A child picks the play level on a toy car by moving this piece up and down. It works a slide switch behind the front panel.

Datum: the panel's back face, at the middle of its slot. The slot is 8 mm wide and 20 long with round ends, and 3 mm deep to the outside. Behind the panel, two guide ribs stand 11.4 mm apart and run 40 mm along the slot. The switch's face is 2.0 mm behind the datum. Its lever, 3 mm square, reaches 2.0 mm past the datum into the slot. The lever has four places, at 2 and 6 mm to either side of the middle, and takes about 3 N.

Little fingers must be able to move it, nothing should be poked in through the slot, and a 90 N pull must not bring it out. Yearly need: 300,000.

It needs a knob outside, a plate that can't pass the slot, and a pocket for the lever. One ABS moulding gives all three.

The plate is 11 × 34 × 1.5 mm. It runs between the guides with 0.2 mm a side, and fits in the 2.0 mm between panel and switch. It laps the slot by 1.5 mm on each long side, which holds it against a pull. Its length is set by the end places. At 6 mm off the middle, the trailing end of a 32 mm plate would be 16 − 6 = 10 mm away, exactly at the slot's end, with nothing to spare. The lever's 0.1 mm of play in the pocket is enough to open a gap there, and the plate can lie 2.0 − 1.5 = 0.5 mm behind the panel, so a pin could be poked in past its end. At 34 mm the plate laps the slot's end by 17 − 6 − 0.1 − 10 = 0.9 mm, and so covers the slot at all four places.

The knob is 7.4 mm across at its root, 0.3 mm clear of the slot a side, and stands almost 4 mm proud of the panel. The pocket is 3.2 mm square, which leaves the lever 0.1 mm a side, so the clicks of the switch are felt directly.

CAD program (CadQuery, mm):

```python
"""Level slider. It lies on the panel's back at z = 0, and its knob points to +z."""

import cadquery as cq

# covers the slot, and laps its end at the end places
plate = cq.Workplane("XY").rect(11, 34).extrude(-1.5).edges("|Z").fillet(1)

profile = (
    cq.Sketch()
    .polygon([(0, 0), (3.7, 0), (3.5, 7), (0, 7), (0, 0)])
    .vertices(">Y and (not <X)")
    .fillet(2)
)
knob = cq.Workplane("XZ").placeSketch(profile).revolve(360, (0, 0, 0), (0, 1, 0))

# takes the switch's lever
socket = cq.Workplane("XY", origin=(0, 0, -1.5)).rect(3.2, 3.2).extrude(6.5)

slider = plate.union(knob).cut(socket)

result = slider
```
